One part must hold down both the inlet flange and the gas ballast knob of a vacuum pump. It lies on the flat top of the pump's body. Positions are x/y in mm from the middle of the body's front edge.

- Body: M6 threads at ±55/17 and ±55/59.
- Inlet flange at 36/38: a 46 mm collar flush with the body's top, and a 40 mm neck over which this part is lowered. Oil pressure can push the flange up with 282 N.
- Ballast knob at -32/38: a 46 mm disc lying 0.1 mm below the top, and a 28 mm grip with a 1.2 mm radius at its root. It must turn.
- Air for the ballast enters the disc from above at -32/19.5.
- Two 3 mm pins, flush at -61.5/38 and 59/38, must not rise.
- Room: y 8 to 88, and 7.5 mm high under the dip in the middle of a cover. Over the threads it is 12.5 mm high, and the M6 cap screws have heads of 6 mm.
- 4,000 a year; the deburring drum takes 400 mm.

A flat plate with two large holes can trap both discs by their rims, so I laser-cut it from 6061-T6 and deburr it in the drum.

The inlet hole is 40.6 mm: it passes the 40 mm neck and still covers 2.7 mm of the collar's rim. The knob's hole is 31 mm, which clears the radius at the root of the grip. The plate presses on the collar but not on the knob's disc, which lies 0.1 mm lower and stays free to turn.

That hole ends at y = 22.5, short of the air entry at 19.5. A 5 mm slot therefore runs out from it and opens the way for the air.

The outline is 128 x 58 mm. At x = -64 its edge reaches 1 mm past the outer pin, so both pins are shut in.

The plate is 5 mm thick. Beside the inlet hole two strips of 8.7 mm remain. As a beam between the screws they see 282 x 91 x 19 / 110 = 4,430 N mm, or 61 N/mm², just over a fifth of the alloy's yield.

The part in OpenSCAD (millimetres):

```openscad
// Top plate.

$fn = 96;

CLEAR_M6 = 6.6;
KF_D = 40;
INNER_R = 1.2;
INLET = [36, 38];
KNOB = [-32, 38];
TOP_PLATE_T = 5;
TOP_SCREWS = [for (x = [-55, 55], y = [17, 59]) [x, y]];
KNOB_D = 28;
KNOB_TRACK = 18.5;
PORT_ANGLE = 270;

function polar(radius, angle, centre = [0, 0]) =
    centre + radius * [cos(angle), sin(angle)];

AIR_PORT = polar(KNOB_TRACK, PORT_ANGLE, KNOB);

module rect(w, h, r, at = [0, 0]) {
    translate(at)
        offset(r = r)
            square([w - 2 * r, h - 2 * r], center = true);
}

module holes(places, d) {
    for (place = places)
        translate(place)
            circle(d = d);
}

module channel(a, b, width) {
    hull()
        holes([a, b], width);
}

linear_extrude(TOP_PLATE_T)
    difference() {
        rect(128, 58, 5, [0, INLET[1]]);
        holes([INLET], KF_D + 0.6);
        holes([KNOB], KNOB_D + 2 * INNER_R + 0.6);
        channel(KNOB, AIR_PORT, 5);  // lets ballast air in
        holes(TOP_SCREWS, CLEAR_M6);
    }
```
